A subsea machine rides astride a pipeline on two parallel 324 mm tubes, and this part ties the tubes together across the pipe. Take the point midway between the tube axes as datum: the tubes lie 670 mm to each side, and the pipeline, up to 1,118 mm in diameter, has its axis 580 mm below. A level tray rests on top at 190 mm. Two 80 mm guide rods end against one face, 130 mm to each side and 90 mm up; a 40 mm spigot locates each and must line up with its fellow on another plate about a metre away. The rods press down with 18 kN between them. It works in seawater, in a steel frame too large for our machines. We need two a year.

The pipeline takes the middle of the part, so it becomes an arched web. I cut it by laser from 15 mm S355, which welds straight to the tubes. The arch has a 620 mm radius about the pipeline's axis and leaves 61 mm round the largest pipe. Its crown is at 40 mm and the top edge at the tray's 190 mm, so 150 mm of depth is left in the middle.

That is the weakest section. Each rod gives 9 kN, 378 mm from the side of its tube: 3.4 kNm on 15 × 150²/6 mm³ is 60 MPa.

The ends are cut to a radius of 164 mm and seat on the tubes' inner halves only, so the plate slides in lengthwise and needn't be threaded over the tubes. The tubes are mill pipe, sold up to 1% over or under size: the largest has a radius of 163.6 mm and would stand 1.6 mm into a seat of the nominal 162 mm, but clears this one by 0.4 mm. A tube of nominal size leaves a gap of 2 mm and the smallest 3.6 mm, so the legs of the fillet welds are made larger by the gap. The two 40 mm spigot holes are drilled and reamed in line with the other plate after welding, since weld shrinkage would spoil their alignment. The lands round them stay unpainted.

The part in build123d (millimetres):

```python
"""Cross plate."""

import math
from collections import namedtuple
from build123d import *

LINE_Z = -580  # the axis of the 1,118 mm pipeline that it rides
MAIN_D = 324  # mill pipe, sold 1 % over or under its size
SEAT_PLAY = 2  # round a tube of nominal size; the largest keeps 0.4
MAIN_Y = 670
PLATE_T = 15
DECK_Z, WEB_LOW, ARCH_R = 190, -130, 620
GUIDE_Y = 130
GUIDE_Z = 90
SPIGOT_D = 40
UPWARD, DOWNWARD = (Align.CENTER, Align.CENTER, Align.MIN), (Align.CENTER, Align.CENTER, Align.MAX)
Drilled = namedtuple("Drilled", "at along d depth tap pitch tap_depth", defaults=(0, 0, 0))
SPIGOT_HOLES = [Drilled((s * GUIDE_Y, PLATE_T / 2, GUIDE_Z), (0, -1, 0), SPIGOT_D, PLATE_T + 1) for s in (1, -1)]


def drill(holes):
    for hole in holes:
        with Locations(Plane(hole.at, z_dir=-Vector(hole.along))):
            Cylinder(hole.d / 2, hole.depth, align=DOWNWARD, mode=Mode.SUBTRACT)
            if hole.tap:
                Cylinder(hole.tap / 2, hole.tap_depth, align=DOWNWARD, mode=Mode.SUBTRACT)
        if hole.d < 26:
            with Locations(Plane(Vector(hole.at) + Vector(hole.along) * hole.depth, z_dir=hole.along)):
                Cone(hole.d / 2, 0, hole.d / 2 / math.tan(math.radians(59)), align=UPWARD, mode=Mode.SUBTRACT)


def holes(spots, d):
    with Locations(*spots):
        Circle(d / 2, mode=Mode.SUBTRACT)


def outline(*corners):
    area = sum(a[0] * b[1] - a[1] * b[0] for a, b in zip(corners, corners[1:] + corners[:1]))
    Polygon(*(corners if area > 0 else corners[::-1]), align=None)


seat = MAIN_D + 2 * SEAT_PLAY

with BuildPart() as p:
    with BuildSketch(Plane.XZ):
        outline((-MAIN_Y, WEB_LOW), (MAIN_Y, WEB_LOW), (MAIN_Y, DECK_Z), (-MAIN_Y, DECK_Z))
        holes([(0, LINE_Z)], 2 * ARCH_R)
        holes([(s * MAIN_Y, 0) for s in (1, -1)], seat)
    extrude(amount=PLATE_T / 2, both=True)
    drill(SPIGOT_HOLES)

result = p.part
```
